A drone's battery sits deep in a tunnel, and fingers can't grip it. Give the user something to pull it out by, with up to 5 N.

Datum: the lower edge of the cell's rear end, in mm. The cell is a foil pouch, 20 wide, with a flat underside; its last 4, up to the datum, are a protection board under tape. Its front part rests on supports that end 9.9 ahead of the datum; from there back, its underside is free. Behind the cell lies a space with the folded battery leads and their plug, whose underside is 1.1 above the datum. The closed door's inner face is 24.3 behind the datum, and a latch above leaves 18 of height. Two prongs of the door pass at 7.0 either side of the middle.

The piece stays on the cell for life and must not cut the pouch or fingers. 50,000 a year.

A strip that stays on the pouch for life should add next to no bulk, so I use film: polyester, 0.1 mm thick, die cut, with adhesive at one end.

The strip is 7 mm wide, so it passes between the prongs. It starts 8.5 mm ahead of the cell's rear end, just behind the supports, and is glued to the pouch over the first 4.5 mm, ahead of the taped protection board. Less its rounded corners the bond covers 4.5 x 7 - 1.7 = 29.8 mm2. At 5 N it sees 5 / 29.8 = 0.17 MPa in shear, and the film 5 / 0.7 = 7 MPa; both are low.

From the cell it runs back under the plug to 23.1 mm behind the datum, about 1 mm short of the closed door. There it is bent up over a hot form with a 2 mm radius and stands about 14 mm high. So the end is the first thing the user meets on opening the door, and the leads can't bury it.

The corners at both ends are rounded to 2 mm, which keeps them from digging into the pouch or a finger.

The model, in CadQuery:

```python
"""Pull tab. About the underside of its glued end."""

import cadquery as cq

PULL_L = 29.5
PULL_UP = 12
PULL_W = 7
PULL_T = 0.1
PULL_R = 2

end, top = PULL_L + PULL_R, PULL_T + PULL_R + PULL_UP
tab = (
    cq.Workplane("XZ")
    .moveTo(0, 0)
    .lineTo(PULL_L, 0)
    .tangentArcPoint((end + PULL_T, PULL_R + PULL_T), relative=False)
    .lineTo(end + PULL_T, top)
    .lineTo(end, top)
    .lineTo(end, PULL_T + PULL_R)
    .tangentArcPoint((PULL_L, PULL_T), relative=False)
    .lineTo(0, PULL_T)
    .close()
    .extrude(PULL_W / 2, both=True)
    .edges("(|Z and <X) or (|X and >Z)")
    .fillet(PULL_R)
)

result = tab
```
